Two wardrobe doors close towards each other in front of an off-centre partition, and this upright finishes the partition's front edge and stops dust behind both doors. Measured from the case's centre line, the partition lies at x = 9 to 27 mm and begins 20 mm behind the case's front plane; the doors' edges stop at x = -11 and +11, and an 18 mm wide lock strip centred on x = 0 must be held on the front. Drawers slide past at x = 27, coats need everything left of x = -27 clear, and the floor and ceiling are at heights of 15 and 1,542 mm. A pull of 100 N on a locked door tries to draw the strip off. The yearly need is 150.

It has to reach behind both doors without entering the drawers' way or the coats' way. I let it run from x = -19 to x = 27: the left door laps it by 8 mm and the right by 16 mm, and its right face is flush with the partition.

It is solid oak, 46 x 20 mm, because the edge shows and takes knocks, and is sawn from planed stock. At 1,526.8 mm long it has 0.1 mm of room at each end.

The lock strip is held by glue and four 8 mm dowels, at heights of 100, 700, 990 and 1,460 mm. Their holes are 16 mm deep and leave 4 mm of wood behind. They lie on x = 0, clear of the partition.

The model, in OpenSCAD:

```openscad
// Jamb.

$fn = 96;

FIT = 0.2;  // play in a glued joint
CASE_H = 1560;
SIDE_T = 18;
FLOOR_T = 15;
TOP_T = 18;
LIPPING = 20;
JAMB_X = -19;  // the partition's lipping is wide enough for both doors to lap it
CEILING = CASE_H - TOP_T;
DOWEL_D = 8;
DOWEL_L = 30;

STRIP_DOWELS = [for (z = [100, 700, 990, 1460]) [0, z]];

eps = 0.01;

module dowel_holes() {
    for (p = STRIP_DOWELS)
        translate([p[0], -eps, p[1]])
            rotate([-90, 0, 0])
                cylinder(d = DOWEL_D, h = DOWEL_L / 2 + 1 + eps);
}

module jamb() {
    difference() {
        translate([JAMB_X, 0, FLOOR_T + FIT / 2])
            cube([1.5 * SIDE_T - JAMB_X, LIPPING, CEILING - FLOOR_T - FIT]);
        dowel_holes();
    }
}

jamb();
```
